The lower run of a drag chain beside a router's base needs a shelf. The chain is 73 wide and 36 high, and rolls out and back as the gantry moves.

Datum: the frame rail's outer face (x = 0, outward), the chain's underside (z = 0) and the chain's fixed end (y = 0, rearward).
- The chain's middle is at x = 150. Its fixed bracket takes two M5 screws from above at y = -15, x = 135 and 165.
- The run reaches back to y = 650.
- The rail is 80 high, its centre at z = -70. It has M5 threads on that line at y = -80, 185, 455 and 720.

Chain and lines weigh up to 5 kg. The chain must not wander off sideways. Wood dust, indoors. 150 machines a year, one each.

The chain runs above and outside its support, so the shelf hangs out from the rail. One folded sheet does it: a leg down the rail's face, a floor under the chain and an upturned edge outside. I use 3 mm DC01, laser-cut and powder coated.

The floor is 195 mm wide. Its edge stands 30 mm high and 5.5 mm from the chain's side, and keeps the chain from wandering outward. The tray is 860 mm long, from 110 mm ahead of the fixed end to 100 mm beyond the run's furthest point.

50 N at 150 mm bends the sheet with 7.5 N m. Over 860 mm of 3 mm sheet that is about 6 MPa, so it needs no brackets. Four holes in the lower leg match the rail. Two M5 clinch nuts in the floor hold the chain's bracket, so nobody has to reach underneath.

The part in CadQuery (millimetres):

```python
"""Y chain tray, for the base's left side as seen from the front. Outward is -x here, so the brief's x values change sign; y and z are as in the brief."""

import cadquery as cq

SKIN = 3
CLEARANCE = {3: 3.4, 4: 4.5, 5: 5.5, 6: 6.6, 8: 9, 10: 11, 12: 13.5}
CLINCH_NUT = {4: (5.4, 7.9), 5: (6.4, 8.7)}  # hole, body
FRAME_W = 1260
TUBE = 80
SILL_Z = 160
BED_Z = 600
GUIDE_H = 30
PAD_T = 25
SEAT_Z, SADDLE_T = BED_Z - PAD_T - GUIDE_H, 19
CHAIN_H = 36
CHAIN_TONGUE = 30
CHAIN_HOLES = 30
Y_CHAIN_X = -780
Y_CHAIN_R = 150
Y_CHAIN_ENDS = (980, 1040)
LOOM_Z = SEAT_Z - SADDLE_T - CHAIN_H / 2 - 2 * Y_CHAIN_R
Y_TRAY_YS, Y_TRAY_W, Y_TRAY_SCREW_YS, TRAY_WALL = (870, 1730), 195, (900, 1165, 1435, 1700), 30

Y_TRAY_Z = LOOM_Z - CHAIN_H / 2
FLANGE_Z = SILL_Z - TUBE + 10 - Y_TRAY_Z
BEND = 2 * SKIN  # outside radius; the inside radius is SKIN

# Folded sheet: outer wall, floor and the flange down the sill
tray = (
    cq.Workplane("XZ", origin=(0, Y_TRAY_YS[1] - Y_CHAIN_ENDS[0], 0))
    .moveTo(-Y_TRAY_W, TRAY_WALL)
    .lineTo(-Y_TRAY_W, BEND - SKIN)
    .tangentArcPoint((-Y_TRAY_W + BEND, -SKIN), relative=False)
    .lineTo(-BEND, -SKIN)
    .tangentArcPoint((-SKIN, -BEND), relative=False)
    .lineTo(-SKIN, FLANGE_Z)
    .lineTo(0, FLANGE_Z)
    .lineTo(0, -BEND)
    .tangentArcPoint((-BEND, 0), relative=False)
    .lineTo(-Y_TRAY_W + BEND, 0)
    .tangentArcPoint((-Y_TRAY_W + SKIN, SKIN), relative=False)
    .lineTo(-Y_TRAY_W + SKIN, TRAY_WALL)
    .close()
    .extrude(Y_TRAY_YS[1] - Y_TRAY_YS[0])
)

# Screws into the sill
Y_TRAY_HOLES = (
    cq.Workplane("YZ", origin=(-SKIN, 0, 0))
    .pushPoints([(y - Y_CHAIN_ENDS[0], SILL_Z - TUBE / 2 - Y_TRAY_Z) for y in Y_TRAY_SCREW_YS])
    .circle(CLEARANCE[5] / 2)
    .extrude(SKIN)
)

# Clinch nuts for the chain's end
Y_TRAY_NUTS = (
    cq.Workplane("XY", origin=(Y_CHAIN_X + FRAME_W / 2, -CHAIN_TONGUE / 2, -SKIN))
    .rarray(CHAIN_HOLES, 1, 2, 1)
    .circle(CLINCH_NUT[5][0] / 2)
    .extrude(SKIN)
)

result = tray.cut(Y_TRAY_HOLES).cut(Y_TRAY_NUTS)
```
